This part stands an 18 m wind turbine mast on its footing. Measure from the mast axis.

- Sixteen M30 anchors on a 700 mm circle, the first 11.25° from the hinge side. Levelling nuts on them are the only support; 56 mm washers lie on top.
- Above: a 508 x 12.5 mm tube, and eight 12 mm gussets that reach out to 394 mm, each midway between two anchors.
- On the hinge side: a 40 mm thick ram lug, out to 388 mm.
- Below: a 510 mm floor plate with six M6 screws on a 480 mm circle. Two cables rise through it, 97 and 127 mm off the axis.
- Opposite the hinge, 375 mm out: the earth lead's M12 bolt.

A 60 m/s gust bends the joint with about 157 kN m. It stands outdoors for 20 years, inside a 1.5 m ground circle. We build 300 a year.

The gust puts 4 × 157 / (16 × 0.7) = 56 kN on the worst anchor, 96 mm outside the tube. On its own, a 100 mm wide strip of 35 mm plate would see 56,000 × 96 / (100 × 35² / 6) = 263 MPa there. S355 stands that, and the gussets bring it down.

The ring is plasma cut, 800 mm across, which leaves 22 mm outside the anchor washers and carries the gussets' full reach. It is then drilled for the anchors, welded to the tube and galvanised with it. The M6 and M12 holes are drilled and tapped after that, because zinc would clog their threads. The anchor holes are 33 mm, so anchors cast slightly out of place still enter.

The 440 mm bore lets the cables up and leaves a ledge inside the tube for the floor plate's screws. Those six M6 holes are blind, 16 mm deep, because they lie partly under the tube's wall. The M12 earth thread goes right through, midway between two anchors and clear of their washers.

CAD program (CadQuery, mm):

```python
"""Base flange."""

import cadquery as cq

BASE_D = 800
BASE_T = 35
FLANGE_BORE = 440
ANCHORS = 16
ANCHOR_PCD = 700
PLATE_BREAK = 0.5
FLOOR_PCD = 480
FLOOR_SCREWS = 6
EARTHING_X = -375  # the earth rod's lead is bolted on here, opposite the hinge
COVER_THREAD = 16
CLEAR = {5: 5.5, 6: 6.6, 8: 9, 10: 11, 12: 13.5, 16: 17.5, 20: 22, 24: 26, 30: 33}


def ring(outside, bore, height):
    return cq.Workplane("XY").circle(outside / 2).circle(bore / 2).extrude(height)


ANCHOR_HOLES = (
    cq.Workplane("XY")
    .polarArray(ANCHOR_PCD / 2, 180 / ANCHORS, 360, ANCHORS)
    .circle(CLEAR[30] / 2)
    .extrude(BASE_T)
)
FLOOR_HOLES = (
    cq.Workplane("XY")
    .polarArray(FLOOR_PCD / 2, 0, 360, FLOOR_SCREWS)
    .circle(6 / 2)  # M6
    .extrude(COVER_THREAD)
)
EARTHING_HOLE = (
    cq.Workplane("XY")
    .center(EARTHING_X, 0)
    .circle(12 / 2)  # M12
    .extrude(BASE_T)
)

result = (
    ring(BASE_D, FLANGE_BORE, BASE_T)
    .faces("|Z")
    .edges()
    .chamfer(PLATE_BREAK)
    .cut(ANCHOR_HOLES)
    .cut(FLOOR_HOLES)
    .cut(EARTHING_HOLE)
)
```
